Beside the shoulder joint of a robot, two cable trunks of 17.8 and 13 mm must be held side by side before they arch freely over to the moving arm. The bracket for them stands on a machined seat of 34 × 48 mm with two M6 threads 20 mm apart, and guides the trunks square to that seat up to at least 75 mm above it, so that they bend only in the arch. The moving cables pull sideways with up to 50 N, in a cell with sparks and scale dust; 1,500 brackets are needed a year.

Two trunks have to be held at two heights, or they would pivot about a single tie. One bent strip does it: 4.76 mm S355 plate, 36 mm wide, laser-cut with its holes and slots, bent once, tumbled and painted.

The riser is 96 mm high. It has a 5 × 12 mm slot at 44 mm and another at 82 mm, both on the centre line. The trunks lie on either side of the slots, and each tie runs through a slot and round the strip's edge.

A pull of 50 N at 82 mm gives 4.1 Nm. Across the two 6.6 mm screw holes, where 22.8 mm of width remains, that is 4,100 / 86 = 48 MPa. The bend has a 7 mm inside radius and begins 9 mm from the screws' centre line, which leaves the 10 mm screw heads on flat metal.

The model, in FreeCAD:

```python
"""Harness bracket."""

import math

import FreeCAD as App
import Part
from FreeCAD import Vector

CLEAR = {3: 3.4, 4: 4.5, 5: 5.5, 6: 6.6, 8: 9, 10: 11, 12: 13.5, 14: 15.5, 16: 18.5}
SHEET = 2.66
PLATE = 4.76
BEND_RADIUS = {SHEET: 3, PLATE: 7}
BRACKET_WIDTH = 36
BRACKET_SCREWS = [Vector(0, -10, 0), Vector(0, 10, 0)]
BRACKET_FOOT, BRACKET_RISER, BRACKET_HEIGHT = 10, 16, 96
TIE_SLOT = (5, 12, 2)
BRACKET_TIES = (44, 82)


def strap(t, *corners, width=BRACKET_WIDTH):
    """A strip with a foot on z = 0 and a riser that ends in these corners."""
    r, x = BEND_RADIUS[t], BRACKET_RISER
    y = -width / 2
    bend = Vector(x - r, y, t + r)
    diagonal = Vector(math.sqrt(0.5), 0, -math.sqrt(0.5))

    outer = [bend + Vector(0, 0, -r - t), bend + diagonal * (r + t), bend + Vector(r + t, 0, 0)]
    inner = [bend + Vector(r, 0, 0), bend + diagonal * r, bend + Vector(0, 0, -r)]
    riser = [outer[2]] + [Vector(u, y, v) for u, v in corners] + [inner[0]]
    foot = [inner[2], Vector(-BRACKET_FOOT, y, t), Vector(-BRACKET_FOOT, y, 0), outer[0]]

    edges = [Part.Arc(*outer).toShape()]
    edges += [Part.makeLine(a, b) for a, b in zip(riser, riser[1:])]
    edges.append(Part.Arc(*inner).toShape())
    edges += [Part.makeLine(a, b) for a, b in zip(foot, foot[1:])]
    strip = Part.Face(Part.Wire(edges)).extrude(Vector(0, width, 0))

    return strip.cut([Part.makeCylinder(CLEAR[6] / 2, t, place) for place in BRACKET_SCREWS])


def slotted_strap(width):
    shape = strap(PLATE, (BRACKET_RISER + PLATE, BRACKET_HEIGHT), (BRACKET_RISER, BRACKET_HEIGHT), width=width)
    slot_width, slot_height, radius = TIE_SLOT
    for height in BRACKET_TIES:
        corner = Vector(BRACKET_RISER, -slot_width / 2, height - slot_height / 2)
        slot = Part.makeBox(PLATE, slot_width, slot_height, corner)
        slot = slot.makeFillet(radius, [e for e in slot.Edges if e.BoundBox.XLength > PLATE / 2])
        shape = shape.cut(slot)
    return shape


bracket = slotted_strap(BRACKET_WIDTH)

result = bracket
Part.show(result)
```
